Design the base of a 2.6 N gyroscope robot, 50,000 a year. It closes the rotor's chamber and carries cells, gears and wheel. Datum: rotor axis, floor underside z = 0, up positive, mm. The 85 mm rotor's lowest point is z = 3.3. At (±34.3, ±34.3), 4.8 mm roof spigots end at z = 4.05, taking 2.3 mm screws from below; 7.8 mm guard eyes rest at 5.25. On the axis sits a six-sided bush, 4.2 across flats, its flange at 3.7. Two 2 mm gear pins end at z = 2.3, at (±6.25, −10.8); the tops of their gears are at z = −0.8 for x = 6.25 and z = −3.4 for x = −6.25. The gear cover screws on at (±12.7, 7.4) and (0, 14.7), z = −8.7; the wheel's fork, 22 wide, at (±13.7, ±22.6), z = −12.7. Two AA cells lie along y at x = ±25.8, z = −7.6, between clip-on contacts of 0.3 mm strip, 10 wide with a tag 4 wide and 5 long; a backward cell must not connect. Their lids meet z = −11.5 and screw on at x = ±40.6, z = −6.5.

One ABS moulding holds everything, so bush, gear pins and fork are placed by the same mould. It is parted at the edge of the floor. At each of the fork's four screws, the pad below z = −11.5 is round, 4.4 mm across, and stays within its seat. A rounded pad of 4.6 x 4.4 mm would overhang the seat's bevelled corner by 0.3 mm, and the part wouldn't leave a two-part mould. The floor is 1.5 mm thick, with a rim of 45.5 mm radius.

The roof's spigots sit in slots 4.88 mm wide that point at the axis and are 0.4 mm longer than wide. Their flanks centre the roof over the bush even if the two mouldings shrink differently. The screw holes are 2.8 mm to allow the same movement.

Each cell has a box open downward with 1.5 mm side walls. Shoulders beside the plus contact stand 0.7 mm proud of it, so a cell's flat end can't touch. Polarity marks are cut 0.3 mm deep into the finished floor, because the floor would fill marks that are cut in the box before the two are joined. The end wall is a wedge under the contact's tag, which grips at its tip.

Four ribs centre the fork, and with it the gear mesh. Pin seats are 1.98 mm for a press fit. The inside corners of rim and cell boxes are rounded, 0.75 mm along the floor. The bosses of bush, pins, cover screws and lid screws are rounded by 0.5 mm at their roots, where sharp corners would concentrate the stress. The seats of the fork's screws keep sharp roots, but the box wall holds them along their whole height.

The part in CadQuery (millimetres):

```python
"""Lower body. Floor of the rotor chamber, with a cell box on each side and the gears' seats between them."""

from math import cos, hypot, radians, sin, tan
import cadquery as cq

WALL, THIN = 1.5, 1.2
DRAFT = 0.7
CORNER_R, ROOT_R = WALL / 2, 0.5  # inside corners between walls; roots of ribs and bosses, and corners with little room
PLAY = 0.2
PILOT_PLAY = 0.08  # by which a locating hole is larger than its spigot
SCREW_L = 8
PILOT_D = 1.8
BOSS_D = 4.8
WELL_D = 4.9
ROD_D = 2
SHORT_ROD = 12
TIGHT_D = ROD_D - 0.02
DRUM_R, DRUM_H = 45.5, 21
RING_H = DRUM_H / 4
POST_XY, POST_D = 34.3, 7.8
POSTS = [(sx * POST_XY, sy * POST_XY) for sx in (1, -1) for sy in (1, -1)]
POST_SPIGOT = (5, 4.9, 4.8)  # the roof's tapered spigots where they enter the guard's upper eyes, its lower eyes and this part
POST_PILOT = 1.2  # by which they enter the lower body
POST_SLOT, POST_CLEAR_D = 0.4, 2.8  # by which their seats are longer than wide, and the holes for their screws
POST_SEAT = RING_H - POST_PILOT - WALL
CELL_X = 25.8
BOX_X, BOX_Y, BOX_Z = (16.5, 35.1), 28.8, -11.5
BOX_ROOM_Y = BOX_Y - 1.6
LUG_Z = -8
LID_SCREW_X = 40.6
PLUS_GUARD = 0.7  # by which the shoulders beside a plus contact stand proud of it
STRIP_T = 0.3
CONTACT_W = 10
TAG_W = 4
TAG_L = 5
CONTACT_Z = BOX_Z + STRIP_T + 0.1
CONTACT_RAMP = TAG_L + 1.5  # the length of the wedge that spreads a contact's tag
CONTACT_FACE = BOX_ROOM_Y - STRIP_T
MODULE = 0.5
SPINDLE_TEETH = 14
GREEN = (36, 14)
CENTRES = MODULE * (SPINDLE_TEETH + GREEN[0]) / 2
GREEN_AT = (CENTRES / 2, -CENTRES * sin(radians(60)))
YELLOW_AT = (-GREEN_AT[0], GREEN_AT[1])
LAYERS = (-0.8, -3.4, -6)
COVER_Z = -8.7
COVER_SCREWS = [(12.7, 7.4), (-12.7, 7.4), (0, 14.7)]
SHORT_ROD_Z = -9.7
BEARING_TOP = 4.6
BUSH_FLATS = 4.2
BUSH_FLANGE = 0.9
CHEEK_X, CHEEK_Y, CHEEK_Z = (7.5, 11), 26.2, -12.7
TAB_X, TAB_Y = 13.7, 22.6  # screw holes
TAB_SCREWS = [(sx * TAB_X, sy * TAB_Y) for sx in (1, -1) for sy in (1, -1)]


def pad(xs, ys, span, r=0, draft=DRAFT):
    """A rectangular pad or pocket."""
    outline = cq.Sketch().rect(abs(xs[1] - xs[0]), abs(ys[1] - ys[0]))
    if r:
        outline = outline.vertices().fillet(r).reset()
    return (
        cq.Workplane("XY", origin=(sum(xs) / 2, sum(ys) / 2, span[0]))
        .placeSketch(outline)
        .extrude(span[1] - span[0], taper=draft)
    )


def slab(corners, span, draft=DRAFT, on="XY"):
    """A pad or pocket of any straight-sided outline."""
    return cq.Workplane(on).workplane(offset=span[0]).polyline(corners).close().extrude(span[1] - span[0], taper=draft)


def boss(spots, d, span, draft=DRAFT):
    """Round bosses."""
    end_r = d / 2 - abs(span[1] - span[0]) * tan(radians(draft))
    pin = (
        cq.Workplane("XZ")
        .polyline([(0, span[0]), (d / 2, span[0]), (end_r, span[1]), (0, span[1])])
        .close()
        .revolve(360, (0, 0), (0, 1))
        .val()
    )
    return cq.Workplane(obj=cq.Compound.makeCompound([pin.moved(cq.Location((x, y, 0))) for x, y in spots]))


def bore(spots, d, span, draft=0):
    """Cored holes."""
    return boss(spots, d, span, draft)


def lead_in(spots, d, span, depth, draft):
    return bore(spots, d, (span[0], span[0] + (depth if span[1] > span[0] else -depth)), draft)


def socket(spots, d, span):
    """Round holes with a lead-in at the mouth."""
    return bore(spots, d, span).union(lead_in(spots, d + 0.34, span, 0.3, 30))


def prongs(profile, span):
    """A hook's profile and its mirror image, without draft."""
    return slab(profile, span, draft=0, on="YZ").mirror("XZ", union=True)


def grip(d, span, tight):
    """Six-sided hole for a thin peg or shaft: only the flats are crushed, so a tight fit does not split the boss"""
    corner_r = (d - tight) / 2 / cos(radians(30))
    corners = [(corner_r * cos(radians(a)), corner_r * sin(radians(a))) for a in range(30, 390, 60)]
    return slab(corners, span, draft=0).union(lead_in([(0, 0)], d + 0.16, span, 0.25, 30))


def pilot(spots, span):
    """Pilot holes for the tapping screws, on tapered pins."""
    return bore(spots, PILOT_D + 0.08, span, 0.6).union(lead_in(spots, PILOT_D + 0.42, span, 0.3, 32))


def wide(half, middle=0):
    return middle - half, middle + half


body = (
    cq.Workplane("XZ")
    .polyline([(0, 0), (DRUM_R - 0.5, 0), (DRUM_R, 0.5), (DRUM_R - 0.07, RING_H), (DRUM_R - WALL + 0.07, RING_H), (DRUM_R - WALL, WALL), (0, WALL)])
    .close()
    .revolve(360, (0, 0), (0, 1))
    .edges(cq.selectors.NearestToPointSelector((0, 0, WALL)))
    .fillet(CORNER_R)
    .union(boss(POSTS, POST_D, (0, RING_H)))
    .cut(bore(POSTS, WELL_D, (0, POST_SEAT), DRAFT))
    .cut(bore(POSTS, POST_CLEAR_D, (POST_SEAT, RING_H)))
)
# the spigots' seats are radial slots with a lead-in: their flanks centre the roof, however the two mouldings shrink
for mouth, depth, draft in ((0, POST_PILOT, 0), (0.34, 0.3, 30)):
    width = POST_SPIGOT[2] + PILOT_PLAY + mouth
    seats = (
        cq.Workplane("XY", origin=(0, 0, RING_H))
        .polarArray(hypot(*POSTS[0]), 45, 360, len(POSTS))
        .slot2D(width + POST_SLOT, width)
        .extrude(-depth, taper=draft)
    )
    body = body.cut(seats)

box = pad(BOX_X, wide(BOX_Y), (0, BOX_Z), r=1)
for side in (1, -1):
    box = box.union(pad((BOX_X[1] - 2, BOX_X[1] + 1.1), (side * 13.4, side * 22.5), (0, BOX_Z), r=1.4))
# its root is rounded into the floor
box = (
    box.union(pad((BOX_X[0] - 2, BOX_X[1] + 2), wide(BOX_Y + 1), (0, THIN), r=4, draft=0))
    .edges(cq.selectors.BoxSelector((BOX_X[0] - 1, -BOX_Y - 0.5, -0.1), (BOX_X[1] + 1.6, BOX_Y + 0.5, 0.1), boundingbox=True))
    .fillet(ROOT_R)
    .intersect(boss([(0, 0)], 2 * (DRUM_R - PLAY), (THIN, BOX_Z), 0))
)
for side in (1, -1):
    # seats of the fork's screw tabs
    box = box.union(slab([(TAB_X - 2.5, side * (TAB_Y + 2.7)), (BOX_X[0] + 0.6, side * (TAB_Y + 2.7)), (BOX_X[0] + 0.6, side * (TAB_Y - 2.4)),
                          (TAB_X - 1, side * (TAB_Y - 2.4)), (TAB_X - 2.5, side * (TAB_Y - 0.9))], (0, BOX_Z)))
    # round pads, which stay inside the seats' bevelled corners, so that the mould releases them
    box = box.union(boss([(TAB_X, side * TAB_Y)], 4.4, (BOX_Z, CHEEK_Z)))
    # a rib that centres the fork, and so the crown gear on its pinion
    rib = CHEEK_X[1] + PILOT_PLAY / 2
    box = box.union(slab([(rib, 0), (rib, BOX_Z + 1.5), (rib + 0.4, BOX_Z + 0.5), (rib + 0.4, 0)], wide(0.5, side * (CHEEK_Y - 1.5)), draft=0, on="XZ"))
    # the contact's tag lies in a notch of the rim
    box = box.cut(pad(wide(TAG_W / 2 + 0.15, CELL_X), wide(2, side * BOX_Y), (BOX_Z, CONTACT_Z + 0.15), draft=0))
# under the tag the end wall is a wedge: the contact grips it at the tag's tip, and its bends lie free
box = box.cut(prongs([(BOX_Y - 0.5, CONTACT_Z + 0.1), (BOX_Y, CONTACT_Z + 0.1), (BOX_Y, CONTACT_Z + CONTACT_RAMP)], wide(TAG_W / 2 + 0.15, CELL_X)))
room = pad((BOX_X[0] + WALL, BOX_X[1] - WALL), wide(BOX_ROOM_Y + 0.12), (BOX_Z, 0), r=1).faces(">Z").edges().fillet(CORNER_R)
box = box.cut(room)
# a land behind each contact
box = box.union(prongs([(BOX_ROOM_Y - 0.22, 0), (BOX_ROOM_Y - 0.1, CONTACT_Z + 1), (BOX_ROOM_Y + 0.15, CONTACT_Z + 0.15),
                        (BOX_ROOM_Y + 0.4, CONTACT_Z + 0.15), (BOX_ROOM_Y + 0.4, 0)], wide(1.2, CELL_X)))
# shoulders that only a cell's plus cap reaches past
for side in (1, -1):
    box = box.union(pad((CELL_X + side * (CONTACT_W / 2 + PLAY), CELL_X + side * 8.2), (-BOX_ROOM_Y - 0.6, PLUS_GUARD - CONTACT_FACE), (0, BOX_Z)))
box = box.union(boss([(LID_SCREW_X, 0)], BOSS_D, (0, LUG_Z + WALL)))
body = body.union(box).union(box.rotate((0, 0, 0), (0, 0, 1), 180))

# polarity marks, cut once the boxes have joined the floor; each plus lies at the end with the shoulders
for side in (1, -1):
    for end in (1, -1):
        body = body.cut(pad(wide(2.5, side * CELL_X), wide(0.5, end * 19), (0, 0.3), draft=0))
    body = body.cut(pad(wide(0.5, side * CELL_X), wide(2.5, -side * 19), (0, 0.3), draft=0))
body = (
    body.cut(pilot([(LID_SCREW_X, 0), (-LID_SCREW_X, 0)], (LUG_Z + WALL, LUG_Z + SCREW_L + 0.55)))
    .cut(pilot(TAB_SCREWS, (CHEEK_Z, 0)))
    .union(boss(COVER_SCREWS, BOSS_D, (0, COVER_Z)))
)
# the seats of the rotor's bush and of the two gear pins
BUSH_BOSS_D = BUSH_FLATS + 3.2
body = (
    body.union(boss([(0, 0)], BUSH_BOSS_D, (WALL, BEARING_TOP - BUSH_FLANGE)))
    .cut(grip(BUSH_FLATS, (BEARING_TOP - BUSH_FLANGE, 0), tight=0.04))
    .union(boss([GREEN_AT, YELLOW_AT], BOSS_D, (WALL, SHORT_ROD_Z + SHORT_ROD + THIN)))
)
for at, layer in zip((GREEN_AT, YELLOW_AT), LAYERS):
    body = body.union(boss([at], BOSS_D, (0, layer + PLAY)))
    body = body.cut(socket([at], TIGHT_D, (layer + PLAY, SHORT_ROD_Z + SHORT_ROD)))
# the round bosses' roots, under the floor and on it
for z, diameters in ((0, [BOSS_D]), (WALL, [BUSH_BOSS_D, BOSS_D])):
    body = (
        body.edges("%CIRCLE")
        .filter(lambda e: abs(e.Center().z - z) < 0.01 and any(abs(e.radius() - d / 2) < 0.01 for d in diameters))
        .fillet(ROOT_R)
    )
body = body.cut(pilot(COVER_SCREWS, (COVER_Z, 0)))

result = body
```
